An arm grips the top edge of a glass screen and hides a camera, microphones and their leads. This part closes its left side. Datum: x rearward from the robot's wheel axle, y from the pane's mid-plane (left negative), z from the floor, mm.

- The arm's top flange has its underside at z 1770 and ends at y -15. M4 screws come down through it at y -6, x -21, 125 and 270.
- An end cap's inner face is at x -34.5; the post's front is at x 307.
- Inside, clamp screws reach out to y -15.7, and ribs rise to z 1762, or to the flange beyond y 3. The clamp plate fills y -13.5 to -9.5, z 1723 to 1762. The microphones' plug, x 239 to 255, rises to z 1768 and reaches out to y -4.
- A rubber pad on the panel's face, z 1720 to 1734, is squeezed 0.5 mm by the clamp plate and there ends at y -9.5. The cover must put no load on pad or panel.
- Nothing may hang below z 1720 or stand out past y -20.
- It must come off for service. 200 a year, in full view.

The clamp inside does the holding, so the cover can be thin: 1.5 mm DC01, laser cut, folded twice to a channel and painted white.

Its upper flange slips under the arm's flange and overlaps it by 17 mm. Three pressed-in M4 nuts there take the screws from above, so the visible side has none. The side wall's outer face is at y -18, which leaves 0.8 mm inside to the clamp screws.

The lower lip at z 1720 closes the view from below and stops at y -11.5, 2 mm short of the squeezed pad. A gap of 0.3 mm would be too little: below the clamp plate the pad can spring back 0.5 mm, and a fold 1° off square swings the lip by 0.9 mm, so the cover could press on the pad. With 2 mm, 0.6 mm is left when both happen. The lip is 6.5 mm wide, which can still be folded over an 8 mm die, and the clamp plate above blocks the view past its edge. The cover is 341 mm long, with 0.2 mm to the end cap and 0.3 mm to the post, so paint does not jam it.

The part in CadQuery (millimetres):

```python
"""Arm cover."""

import cadquery as cq

CLINCH = {4: (5.4, 7.9, 2), 5: (6.4, 8.7, 2), 6: (8.7, 11, 4)}  # self-clinching nuts: shank, body, height
THIN = 1.5
SHEET = 2
GLASS_T = 4
PANEL_T = 2
POST_X = (307, 379)
ARM_X, ARM_Y, ARM_Z = -36, 18, (1720, 1772)
ARM_SCREWS = (-21, 125, 270)
ARM_SCREW_Y = -6
ARM_LAP = 20
ARM_START = ARM_X + THIN + 0.2
ARM_PAD = (14, 6)  # one lies flat behind the glass, the other stands on edge before the panel
SQUEEZE = 0.5
ARM_JAW = (SQUEEZE - GLASS_T / 2 - PANEL_T - ARM_PAD[1], GLASS_T / 2 + ARM_PAD[1] - SQUEEZE)
PAD_GAP = 2  # lower lip to squeezed pad: the pad can spring back 0.5, and a fold 1 degree off swings the lip 0.9

z0, z1 = ARM_Z[0], ARM_Z[1] - SHEET
section = [
    (ARM_LAP - ARM_Y, z1),
    (-ARM_Y, z1),
    (-ARM_Y, z0),
    (ARM_JAW[0] - PAD_GAP, z0),
    (ARM_JAW[0] - PAD_GAP, z0 + THIN),
    (THIN - ARM_Y, z0 + THIN),
    (THIN - ARM_Y, z1 - THIN),
    (ARM_LAP - ARM_Y, z1 - THIN),
]
cover = (
    cq.Workplane("YZ", origin=(ARM_START, 0, 0))
    .polyline(section)
    .close()
    .extrude(POST_X[0] - 0.3 - ARM_START)
)
# inside of the bends, then outside
cover = cover.edges("|X").edges(">>Y[1]").fillet(THIN)
cover = cover.edges("|X").edges("<Y").fillet(2 * THIN)

holes = (
    cq.Workplane("XY", origin=(0, 0, z1))
    .pushPoints([(x, ARM_SCREW_Y) for x in ARM_SCREWS])
    .circle(CLINCH[4][0] / 2)
    .extrude(-THIN)
)

result = cover.cut(holes)
```
